Spacer for the drive axles of a robotic mower; 120,000 a year, four in each mower.

It sits on a 12 mm steel shaft in two places: between the inner rings of two 6901 bearings, and between the outer bearing and the wheel's hub. Both gaps are 7 mm. An M8 nut clamps the whole stack; allow 5 kN. In the second place a 15 × 25 × 5 mm rubber lip seal runs on it, in wet grass and grit, at 30 rpm. The bearings' inner rings are 15.8 mm outside, and nothing may touch their shields. One part should serve both places. The fitter pushes it on by hand, and the seal then slides over it.

One sleeve for both places takes its length from the gap, 7 mm, and its outside from the lip seal, 15 mm. That also stays within the inner rings, clear of the shields.

The bore is 12.05 mm, so it slides on by hand and still sits true under the lip. Both outer edges have 0.3 mm chamfers, which let the sleeve go on either way round. They are too small to spare the seal: they begin at 14.4 mm, and a lip for a 15 mm shaft needs a lead-in from about 13 mm. The seal is therefore fitted over a loose cone, which is pushed on to the shaft against the sleeve, widens from 13 to 15 mm over 4 mm, and comes off again before the hub goes on.

The end faces left by the chamfers are 48.8 mm². The nut's 5 kN makes 102 MPa there, far below the yield of the hardened steel, over 1000 MPa.

Stainless steel keeps rust from roughening the lip's track, and 303 cuts freely. But annealed 303 has only about 160 HB, and in grit the track needs at least 45 HRC, about 420 HB, or the lip wears a groove in it and leaks. The sleeve is therefore made of 420, hardened to 50 HRC. This rusts more readily than 303, so it is tempered at only about 200 °C, which keeps its resistance to rust at its best.

Turning from bar makes the bore, both ends and the outside in one set-up. Even a fine feed leaves a shallow thread, which would pump water past the lip on one of the two wheels, so the outside is turned 0.2 mm over size and plunge-ground to 15 mm after hardening, to Ra 0.2 to 0.8 µm.

The model, in FreeCAD:

```python
"""Axle sleeve."""

import FreeCAD as App
import Part
from FreeCAD import Vector

SLEEVE = (12.05, 15, 7)  # bore, outside and length; of 420 at 50 HRC, the outside plunge-ground after hardening
SLEEVE_EDGE = 0.3


def section(*points):
    """Half a section (radius, z), to revolve about z."""
    corners = [Vector(r, 0, z) for r, z in points]
    return Part.Face(Part.makePolygon(corners + corners[:1]))


def make_axle_sleeve():
    """The wheel's nut clamps the hub, two of these and both inner rings against the shaft's shoulder."""
    bore, outside, length = SLEEVE
    profile = section(
        (bore / 2, 0),
        (outside / 2 - SLEEVE_EDGE, 0),
        (outside / 2, SLEEVE_EDGE),
        (outside / 2, length - SLEEVE_EDGE),
        (outside / 2 - SLEEVE_EDGE, length),
        (bore / 2, length),
    )
    return profile.revolve(Vector(0, 0, 0), Vector(0, 0, 1), 360)


result = make_axle_sleeve()
Part.show(result)
```
